- Job: hold a strip of white LEDs on the side wall of an imaging chamber and aim it at the sample tray. A second lamp faces it from the opposite wall.
- Datum: the midpoint between two M3 threads in the wall, 140 mm apart on a level line.
- Tray: its centre line lies 158 mm out from the wall and 132 mm below the datum.
- Lamp: a board 185 × 18 mm, with M3 screws 148 mm apart on its centre line. Its middle belongs about 20 mm above the datum and 10 mm off the wall. Spacers and a diffuser on top of it bring the stack to 11.6 mm.
- The wall screws are driven from inside the chamber with the lamp already mounted.
- Ceiling: 47 mm above the datum.
- Load: the lamp's own weight, under 50 g, and about 2 W of heat.
- Stray reflections reach the camera. Quantity: 1600 a year.

From the lamp's place the tray's centre line is 148 mm across and 152 mm down, so a face tilted by 45° aims almost exactly at it. One bend in 1.5 mm DC01 steel gives that face: a 20 mm leg lies on the wall, and a 22 mm leg leans into the chamber and carries the board on its lower side.

The bracket is 185 mm long, so the board is backed over its whole length. Threaded nuts pressed into the leaning leg take the lamp's screws, as 1.5 mm of steel holds only three turns of an M3 thread.

The wall holes, 3.4 mm wide, sit 12 mm below the bend. There the screw heads stay about 3 mm clear of the diffuser's lower edge, and a driver reaches them straight from the chamber.

All holes are symmetrical about the middle, so the same piece, turned round, serves the opposite wall. It is powder-coated black against reflections.

CAD program (OpenSCAD, mm):

```openscad
// Lamp bracket. The origin lies on the wall's face at the height of the bend's corner,
// 12 mm above the datum between the wall's threads; x points into the chamber, z up.

$fn = 96;

T = 1.5;
M = T / 2;  // from a face to the middle of the sheet
M3_CLEAR = 3.4;
CLINCH_M3 = 4.2;
LAMP_TILT = 45;
STRIP = [185, 18];
STRIP_HOLES = 74;

BEND = 1.5 * T;  // radius of the middle line
FOOT = 20;       // from the bend's corner down
FACE = 22;       // from the bend's corner along the tilted face
SCREWS = 70;
eps = 0.01;

function arc(c, r, from, to, n = 24) =
    [for (i = [0 : n])
        let (w = from + (to - from) * i / n)
        c + r * [cos(w), sin(w)]];

// Section of the folded sheet, x across and z up
module profile() {
    a = LAMP_TILT;
    c = [M + BEND, -BEND * tan(a / 2)];
    tip = [M + FACE * sin(a), FACE * cos(a)];
    side = M * [cos(a), -sin(a)];
    polygon(concat(
        [[0, -FOOT]],
        arc(c, BEND + M, 180, 180 - a),
        [tip - side, tip + side],
        arc(c, BEND - M, 180 - a, 180),
        [[T, -FOOT]]
    ));
}

// Hole that goes down from the seat
module drill(d, depth = 8) {
    translate([0, 0, -depth])
        cylinder(d = d, h = depth + eps);
}

difference() {
    rotate([90, 0, 0])
        linear_extrude(STRIP[0], center = true)
            profile();

    for (s = [-1, 1]) {
        translate([T, s * SCREWS, -12])
            rotate([0, 90, 0])
                drill(M3_CLEAR);

        translate([M, 0, 0])
            rotate([0, LAMP_TILT, 0])
                translate([M, s * STRIP_HOLES, 12.5])
                    rotate([0, 90, 0])
                        drill(CLINCH_M3);
    }
}
```
